- The last housing of a robot arm. It joins the wrist's output to a force sensor and shelters a circuit board and a connector.
- Datum: the wrist flange's face (z = 0), positive toward the tool.
- Wrist: Ø66.95 spigot behind the datum, eight radial M3 threads at z = −3.9, the first at 22.5°; outside Ø75.
- Sensor: Ø63.9 ring, rear face at z = 23, M3 threads on radius 27.5 at 45°, 135°, 225°, 325°. Its Ø45 hub must stay free.
- Tool flange: Ø63, face at z = 44.6. It must stand at least 5 mm proud.
- Board: Ø63, upper face at z = 19, three M3 screws from the wrist's side on radius 27.5 at 70°, 180°, 290°.
- Connector: M8 × 0.5 thread, radial at 0°, z = 9.5, with a flat seat for a 10 mm hexagon.
- Load: 118 N and 20 N m in work, 44 N m when a wrist's brake slips.
- IP54. A flat rubber ring, seated on Ø73.6 behind the datum, covers the radial screws; its lip presses at z = −9 on a slide ring, which turns with it on the wrist housing's mouth. An O-ring round the tool flange seals in a Ø64 bore at z = 32.
- 4,000 a year.

A ring with one inner web does all this, so I turn it from 6061-T6, mill one flat, drill and anodise.

The web, from z = 19 to 23, is both the sensor's seat and the board's ceiling. Its Ø46 opening leaves the sensor's hub 0.5 mm free all round. Four countersunk holes take the sensor's screws with their heads below the surface, so the board can lie flat over them. At 44 N m the worst screw carries about 2 × 44/(4 × 0.0275) = 800 N.

Both bores are Ø64, with a 5.5 mm wall. The body ends at z = 38.1, which leaves the tool flange 6.5 mm proud.

The flat for the connector is 14 mm wide and cut 2 mm deep. It leaves 3.5 mm of wall, or seven turns of the fine thread.

Behind the datum, a screw ring 8 mm long and 3.3 mm thick slips over the wrist's spigot. A 1.5 mm ledge stops it at z = 0.

CAD program (build123d, mm):

```python
"""Tool body."""

import math
from collections import namedtuple
from types import SimpleNamespace
from build123d import *

WRIST_3 = 99.6
LEAD = 0.5
LEDGE = 1.5
SEAM = 0.5
MOUTH_BACK = 1.2
BAND_SEAT = 0.7
SUNK = 0.2  # a countersunk head below a round face
STOCK = 0.5
BOARD_T, SHEET_T = 1.6, 1.52
PITCH = {2: 0.4, 3: 0.5, 4: 0.7, 5: 0.8, 6: 1, 8: 1.25}
CLEAR = {2: 2.4, 3: 3.4, 4: 4.5, 5: 5.5, 6: 6.6, 8: 8.5}
SINK = 2.24  # ISO 10642 head, in diameters
STAR_Z = 5.7
STAR_T = 1.52
LINING_T = 1
CODE_SHIM = 0.3
OUT_CODE_T = 4
READER = (4, 8, 2.5)
READER_GAP = 0.5
BOARD_POST = 16
CLAMP_SCREW = 8
TUBE_LIP = 1
Grommet = namedtuple("Grommet", "hole bore flange lip panel", defaults=(1.5,))
Wave = namedtuple("Wave", "outer inner t height newtons")  # a wave spring washer at its working height
ORing = namedtuple("ORing", "bore cord")
Circlip = namedtuple("Circlip", "t groove back lug lug_width eye gap")  # DIN 471


def polar(radius, degrees):
    return radius * math.cos(math.radians(degrees)), radius * math.sin(math.radians(degrees))


def spaced(count, start=0.0):
    return [start + 360 * k / count for k in range(count)]


class Size(SimpleNamespace):
    """One size of joint. Its origin is where the joint's axis (z, toward the lid) meets the side port's (x). Round sizes are radii."""

    __hash__ = object.__hash__

    def __init__(s, **sizes):
        super().__init__(**sizes)
        s.face = -s.out - s.band  # the output flange's face
        s.front = MOUTH_BACK - s.out  # the housing's mouth
        s.cast_front = s.front - STOCK
        s.spline_z = s.face + s.floor
        s.hat_z = s.seat - s.front_t - s.hat_t
        s.race_z = s.hat_z - s.race_w
        s.cam_top = s.spline_z + s.spline_w + 3
        s.stack_top = s.stack_z + s.stack
        s.deck = s.barrel_top + s.rear_t  # top of the rear plate
        s.front_bearing_z = s.seat - 0.5 - s.bearing_w
        s.rear_bearing_z = s.stack_top + 4
        s.preload_z = s.front_bearing_z - s.wave.height
        s.seal_z = s.preload_z - 1.5 - s.seal_w
        s.nest_z = s.deck + STAR_Z - LINING_T - s.nest_height
        s.slip_height = s.nest_height - (s.nest - 1) * s.wave.t  # of one washer in the nest
        s.circlip_z = s.deck + STAR_Z + STAR_T + LINING_T
        s.board_z = s.deck + BOARD_POST
        s.code_z = s.circlip_z + s.circlip.t + CODE_SHIM
        s.shaft_top = s.code_z + s.code_t
        s.collar_top = s.deck + STAR_Z - LINING_T - 0.4  # the shaft's two flats begin here
        s.board_top = s.board_z + BOARD_T
        s.support_z = s.board_top + s.mid_post
        s.support_top = s.support_z + SHEET_T
        s.hub_z = s.face - s.hub
        s.tube_z, s.tube_top = s.hub_z + TUBE_LIP, s.board_top + READER[2] + READER_GAP + OUT_CODE_T
        s.clamp_bore, s.clamp_r, s.clamp_angles = s.bearing_r - 1.5, s.clamp_pcr + 2.5, spaced(3, s.pin[1] + 60)
        s.clamp_screw_z = s.rear_bearing_z - 1.5 + CLAMP_SCREW
        s.rim_angles = spaced(s.rim_n, 180 / s.rim_n)
        s.gear_angles = spaced(s.gear_n, 180 / s.gear_n)
        s.spline_angles = spaced(s.spline_n)


SMALL = Size(
    name="Small", r=37.5, out=46.5, band=8.5, fan=18, blend=6, mouth=24.5, slant=22,
    crown=53, crown_slant=2, crown_edge=8, lid_wall=2.2, lid_screw=6, post_r=30, posts={60: 8, 180: 8, 300: 8}, pads={147: (28, 38), 180: (5, 47)},
    # housing and coupling
    spigot=33.5, m=3, rim_n=8, rim_screw=8, wall=2.3, web=3, seat=-22, barrel_top=4, boss=6.5, window=6.5,
    # size 14 strain wave gear on its crossed roller bearing
    gear=14, gear_r=35, teeth_r=17.8, spline_r=25, spline_w=6, spline_pcr=22, spline_n=8, spline_screw=16, spline_seal=ORing(37, 1), brim_seal=ORing(55, 1),
    gear_pcr=32, gear_n=8, gear_screw=25, race_w=13.5, roller=2.5, hat_t=2.5, floor=5, hub=5, front_t=3,
    # frameless motor, shaft, bearings and seals
    stator_r=25, gap_r=17.5, coil_r=23.3, coil_h=4, neck_r=24.25, stack_z=-16.5, stack=14, rotor_r=13, amps=2.1,
    shaft_r=8.5, flat=7.9, track_r=8, cam_r=7.5, nose_r=7, bore_r=5.75, bearing_r=13, bearing_w=5, seal_r=12.5, seal_w=4, nose_seal_r=11, nose_seal_w=3,
    tube_r=5.25, tube_wall=1.25, wave=Wave(25.6, 21.4, 0.3, 1.4, 40),
    # rear plate, brake, encoders and board
    rear_t=4, rear_r=34, rear_pcr=30.5, rear_angles=(22.5, 157.5, 247.5), rear_screw=10, lead=(20.8, 140), grommet=Grommet(6, 4, 9, 1.5),
    nest=1, nest_height=1.4, slip_newtons=40, clamp_pcr=15.5, circlip=Circlip(1, 16.2, 2.3, 3.8, 3.4, 1.7, 3.3), set_screws=(180, 270), board_hole=12, dowel_r=30, dowels=(122, 278),
    star_r=16.5, star_hub=13, star_arm=5, pin=(19.5, 225), code_r=14, code_t=3.5, code_shim_r=12, out_code_r=11.5, board_r=34, board_flat=28, mid_post=10, support_hub=12,
    grip=Grommet(10, 3, 14, 2), mount_r=25.5, plugs={"J1": (22, 11, 270), "J2": (21, -13, 90), "J3": (1, 27, 0)})
TOOL_FACE = WRIST_3 + SMALL.face
ISO_R = 31.5
ISO_PROUD = 6.5
TOOL_WEB = 19
TOOL_WEB_T = 4
TOOL_WEB_R = 23
SENSOR_PCR = 27.5
SENSOR_SCREWS = (45, 135, 225, 325)
SENSOR_Z = TOOL_WEB + TOOL_WEB_T
TOOL_BOARD_HOLES = [polar(27.5, a) for a in (70, 180, 290)]
TOOL_FLAT = 35.5
TOOL_FLAT_W = 14
TOOL_SOCKET_Z = 9.5
Holes = namedtuple("Holes", "places d depth thread sink pitch", defaults=(0, 0, 0))  # places: (mouth, way in); thread: its depth; sink: countersink's diameter


def chamfered(profile):
    """The corners of a closed profile; a third number at a corner is its chamfer."""
    corners = []
    for before, here, after in zip(profile[-1:] + profile, profile, profile[1:] + profile[:1]):
        point = Vector(*here[:2])
        cut = [point + (Vector(*p[:2]) - point).normalized() * here[2] for p in (before, after)] if len(here) > 2 else [point]
        corners += [(p.X, p.Y) for p in cut]
    return corners


def half_section(profile):
    """The sketch that a round piece is revolved from: (radius, z) corners."""
    with BuildSketch(Plane.XZ) as sketch:
        with BuildLine():
            Polyline(*chamfered(profile), close=True)
        make_face()
    return sketch.sketch


def turned(profile):
    with BuildPart() as part:
        revolve(half_section(profile), Axis.Z)
    return part.part


def axial(points, z, way):
    return [((x, y, z), (0, 0, way)) for x, y in points]


def circle_of(radius, angles, z, way):
    return axial([polar(radius, a) for a in angles], z, way)


def radial(radius, angles, z, frame=Location()):
    """Mouths round a cylinder, each leading toward its axis."""
    places = [((frame * Pos(*polar(radius, a), z)).position, (frame * Pos(0, 0, z)).position) for a in angles]
    return [(tuple(mouth), tuple((centre - mouth).normalized())) for mouth, centre in places]


def mouths(holes):
    """A location at each hole's mouth, with z pointing out of it."""
    return [Plane(at, z_dir=-Vector(way)).location for at, way in holes.places]


def core_diameter(holes):
    return round(holes.d - (holes.pitch or PITCH[holes.d]) + 0.001, 1) if holes.thread else holes.d


def drill(*patterns):
    """Cuts patterns of holes into the part that is being built."""
    for holes in patterns:
        r, core = holes.d / 2, core_diameter(holes) / 2
        top = [(holes.sink / 2, 0), (r, r - holes.sink / 2)] if holes.sink else [(r, 0)]
        low = [(r, -holes.thread), (core, -holes.thread), (core, -holes.depth)] if 0 < holes.thread < holes.depth else [(r, -holes.depth)]
        tool = turned([(0, 0), *top, *low, (0, -holes.depth)])
        with Locations(*mouths(holes)):
            add(tool, mode=Mode.SUBTRACT)


def rim_profile(s, z=0.0, way=1):
    """From the outer shoulder over the screw ring to the shoulder that the spigot stops on"""
    end = z + way * (s.band - SEAM)
    return [(s.r - BAND_SEAT, z), (s.r - BAND_SEAT, end), (s.spigot, end, LEAD), (s.spigot, z)]


def screw_line(s):
    """The countersinks lie against the shoulder, away from the ring's free edge."""
    return round(SINK * s.m / 2 + SUNK + 0.25, 1)


def rim_holes(s, frame):
    return Holes(radial(s.r - BAND_SEAT, s.rim_angles, screw_line(s), frame), CLEAR[s.m], s.r - BAND_SEAT - s.spigot + 0.5, sink=SINK * s.m + 2 * SUNK)


def tool_body_profile():
    s, end, bore = SMALL, TOOL_FACE - ISO_PROUD, ISO_R + SEAM
    return [*rim_profile(s, 0, -1)[::-1], (s.r, 0), (s.r, end, 2), (bore, end, LEAD), (bore, SENSOR_Z),
            (TOOL_WEB_R, SENSOR_Z), (TOOL_WEB_R, TOOL_WEB), (s.spigot - LEDGE, TOOL_WEB), (s.spigot - LEDGE, 0)]


TOOL_WEB_HOLES = Holes(circle_of(SENSOR_PCR, SENSOR_SCREWS, TOOL_WEB, 1), CLEAR[3], TOOL_WEB_T, sink=SINK * 3 + 2 * SUNK)
TOOL_BOARD_TAPS = Holes(axial(TOOL_BOARD_HOLES, TOOL_WEB, 1), 3, TOOL_WEB_T, TOOL_WEB_T)
TOOL_SOCKET_HOLE = Holes(radial(TOOL_FLAT, (0,), TOOL_SOCKET_Z), 8, 4, 4, pitch=0.5)
TOOL_RIM_HOLES = rim_holes(SMALL, Rot(180, 0, 0))

with BuildPart() as body:
    revolve(half_section(tool_body_profile()), Axis.Z)
    with Locations((TOOL_FLAT, 0, TOOL_SOCKET_Z)):
        Box(10, 2 * SMALL.r, TOOL_FLAT_W, align=(Align.MIN, Align.CENTER, Align.CENTER), mode=Mode.SUBTRACT)
    drill(TOOL_WEB_HOLES, TOOL_BOARD_TAPS, TOOL_SOCKET_HOLE, TOOL_RIM_HOLES)

result = body.part
```
